- Closes the top of an aircraft's controller box and keeps rain and crop spray off the circuit board.
- Box: 110 x 190 mm outside, corners of radius 4.5. Datum: its centre.
- Eight M3 threads at x ±50.5, y ±30 and ±90.5, each in a 6 mm collar. The lid rests on the collars.
- Foam gasket: 10 mm wide round the edge, 2 mm thick when free and 1.4 mm when the lid is down. It pushes back with about 0.5 N for each mm of edge.
- The lid must not bow so far that the gasket loses its squeeze.
- 0 to 50 °C, with washing down.
- 200 a year.

Stiffness between the screws sets the thickness. The longest free edge is 101 mm, across each end. I take a 20 mm strip there as a beam held at both screws, loaded with 0.5 N/mm. In 2 mm aluminium it bows about 0.15 mm if the screws clamp its ends fully, a quarter of the gasket's 0.6 mm squeeze. They clamp it only in part, so the seal there needs a washing test. In 1 mm it would bow eight times as far and lift off the gasket.

So the lid is a flat 2 mm sheet, laser-cut to the box's own outline, with eight 3.4 mm holes. It has no folded rim. Sheet 5052-H32 resists corrosion well, and powder coating protects it further from the spray. It weighs about 110 g.

CAD program (build123d, mm):

```python
"""Box lid."""

from build123d import *

SIDES = (1, -1)  # right, left
CLEAR = {3: 3.4, 4: 4.5, 5: 5.5, 6: 6.6}  # ISO 273 clearance holes
BOX_W = 110
BOX_L = 190
BOX_T = 2
BOX_R = 4.5
LID_SCREWS = [(s * (BOX_W / 2 - BOX_R), k * y) for s in SIDES for k in SIDES for y in (30, BOX_L / 2 - BOX_R)]
thickness = BOX_T
holes = CLEAR[3]
frame = 0

with BuildPart() as part:
    with BuildSketch():
        RectangleRounded(BOX_W, BOX_L, BOX_R)
        with Locations(*LID_SCREWS):
            Circle(holes / 2, mode=Mode.SUBTRACT)
        if frame:
            RectangleRounded(BOX_W - 2 * frame, BOX_L - 2 * frame, BOX_R, mode=Mode.SUBTRACT)
    extrude(amount=thickness)

result = part.part
```
